- Passes a finger's press on a server's front to a small switch behind.
- Datum: the key's axis; distances run back from the plastic front face.
- Front face: square window of 9.1 mm, 1.1 mm deep. Behind it is a seat 9.1 mm wide and 11.7 mm high, open to the rear.
- Steel wall from 3 to 4 mm back, with a 4.2 mm hole on the axis.
- Switch plunger: 2 mm in diameter, tip 5.5 mm back; 1.6 N, 0.2 mm travel, then solid.
- The key must not fall out forward or hold the switch down, and should be found by touch.
- Indoor air, 10 to 35 °C. Needed: 50,000 a year.

With 0.2 mm of switch travel, the lengths matter more than the strength. The key is a single polycarbonate moulding from a two-plate mould, gated on its hidden flange.

The face is 8.7 square, 0.2 clear of the window on each side. It is 1.5 thick in a 1.1 deep window, so it stands 0.4 proud and a finger can find it.

Behind it a flange 8.7 wide and 11.1 high bears on the back of the front face, above and below the window, and keeps the key in. The flange is 1.1 thick and ends 0.8 in front of the steel wall, more than the key's whole travel.

A 2.6 mm stem runs 4.1 back through the wall's hole. It stops 0.3 short of the plunger, so the switch is free at rest. The full press is 0.3 + 0.2 = 0.5 mm and ends on the switch.

The model, in CadQuery:

```python
"""Power key.

The origin is on the key's axis where the face meets the flange, 1.1 mm behind the plastic front face; y runs back, z up.
FRONT, LOW_FACE, KEY_Y and LIGHT_Y are counted from a plane 15 mm ahead of that front face.
"""

import cadquery as cq

FRONT = 18
LOW_FACE = 15
KEY = 8.7
KEY_Y = LOW_FACE + 1.1
KEY_GAP = 0.3
SWITCH_H = 2.5
LIGHT_Y = FRONT + 5

key = cq.Workplane("XZ").rect(KEY, KEY).extrude(1.5).edges("|Y").fillet(0.3)
flange = cq.Workplane("XZ").rect(KEY, KEY + 2.4).extrude(-1.1).edges("|Y").fillet(0.3)
pin = cq.Workplane("XZ").circle(2.6 / 2).extrude(KEY_Y + KEY_GAP + SWITCH_H - LIGHT_Y)

result = key.union(flange).union(pin)
```
